An ultrasonic distance sensor has to look forward from under the front edge of a robot's upper plate. Design its holder; 10 a year.

Datum: the plate's underside, at the middle of its straight front edge.

- Plate: two 3.4 mm holes, 12 mm behind the edge and 12 mm either side of the middle.
- Sensor: a board 45 x 20 mm, 9 g, with two cans 16 mm across and 12 mm long, 26 mm apart. The cans' axes lie 21 mm below the datum, and the board's front face 2 mm behind the edge. Its two 2.2 mm holes are 20.5 mm either side of the middle and 8 mm above the cans' axes.
- Lead: four wires side by side, 7 mm wide, come down over the plate's front edge and run back to a socket behind the board.
- A lower plate lies 45 mm below.

The cans must look out freely. Indoor use, with light knocks.

The sensor weighs next to nothing, so one bent angle of 2 mm aluminium 5052 is enough: a flange under the plate and a face that hangs from it. Both come from one laser-cut blank with a single bend.

The face stands 6 mm ahead of the plate's edge. The board sits 6 mm behind it on spacers, and the 12 mm cans pass through 16.5 mm holes and look out 4 mm proud. The face is 56 mm wide, to take the board's screws at ±20.5 mm, and 38 mm high, which leaves 7 mm above the lower plate.

The lead has to get from the front of the plate to the back of the board. A 23 mm wide window through the bend lets it pass; two smaller windows flank it. Four struts, 13 mm of metal in all, still join face and flange.

The flange takes two clinched M3 nuts, so the screws go in from above. The face also has two slots between the cans, and its lower corners are cut off at 9 mm.

The part in CadQuery (millimetres):

```python
"""Ranger bracket. Hangs under z = 0, its face on y = 0."""

import cadquery as cq

SHEET = 2
BEND_R = 2
BEND = BEND_R + SHEET  # from a bend's outside corner to where the flat begins
CORNER_R = 3
CLINCH_HOLE = 4.2  # self-clinching M3 nuts and standoffs
LOWER_Z = 21
LOWER_TOP = LOWER_Z + SHEET
CHASSIS_POST_L = 45
UPPER_Z = LOWER_TOP + CHASSIS_POST_L
NOSE_Y = -133
RANGER_Z = 47
RANGER_PITCH = 26
RANGER_CAN_HOLE = 16.5
RANGER_HOLE_X, RANGER_HOLE_UP = 20.5, 8
CRYSTAL_L, CRYSTAL_W, CRYSTAL_UP = 10, 3.6, 8
FACE_W, FACE_H, FACE_CHAMFER, FACE_FLANGE = 56, 38, 9, 25
WINDOW_W, WINDOW_BACK, WINDOW_DOWN, STRUT_X, STRUT_W = 49, 11, 7, 13, 3
FACE_SCREW_X, FACE_SCREW_Y = 12, -115


def both_sides(x, y):
    return [(-x, y), (x, y)]


cans = RANGER_Z - UPPER_Z
bracket = (
    cq.Workplane("YZ")
    .moveTo(FACE_FLANGE, 0)
    .lineTo(BEND, 0)
    .tangentArcPoint((0, -BEND), relative=False)
    .lineTo(0, -FACE_H)
    .lineTo(SHEET, -FACE_H)
    .lineTo(SHEET, -BEND)
    .tangentArcPoint((BEND, -SHEET), relative=False)
    .lineTo(FACE_FLANGE, -SHEET)
    .close()
    .extrude(FACE_W / 2, both=True)
)
bracket = bracket.edges("|Y").edges("<Z").chamfer(FACE_CHAMFER)
bracket = bracket.edges("|Y").filter(lambda e: e.Center().z < -FACE_H / 2).fillet(CORNER_R)
bracket = bracket.edges("|Z").edges(">Y").fillet(CORNER_R)

# three, through the bend; the lead takes the middle one
windows = (
    cq.Sketch()
    .rect(WINDOW_W, 2 * WINDOW_DOWN)
    .vertices("<Y")
    .chamfer(WINDOW_DOWN - BEND)
    .reset()
    .push(both_sides(STRUT_X, 0))
    .rect(STRUT_W, 2 * WINDOW_DOWN, mode="s")
    .reset()
)
bracket = bracket.cut(cq.Workplane("XZ").placeSketch(windows).extrude(-WINDOW_BACK))

face_holes = (
    cq.Workplane("XZ")
    .pushPoints(both_sides(RANGER_PITCH / 2, cans))
    .circle(RANGER_CAN_HOLE / 2)
    .pushPoints(both_sides(RANGER_HOLE_X, cans + RANGER_HOLE_UP))
    .circle(2.2 / 2)
    .pushPoints([(0, cans + CRYSTAL_UP), (0, cans - CRYSTAL_UP)])
    .slot2D(CRYSTAL_L, CRYSTAL_W)
    .extrude(-SHEET)
)
bracket = bracket.cut(face_holes)

bracket = (
    bracket.faces(">Z")
    .workplane(origin=(0, 0, 0))
    .pushPoints(both_sides(FACE_SCREW_X, FACE_SCREW_Y - NOSE_Y))
    .hole(CLINCH_HOLE)
)

result = bracket
```
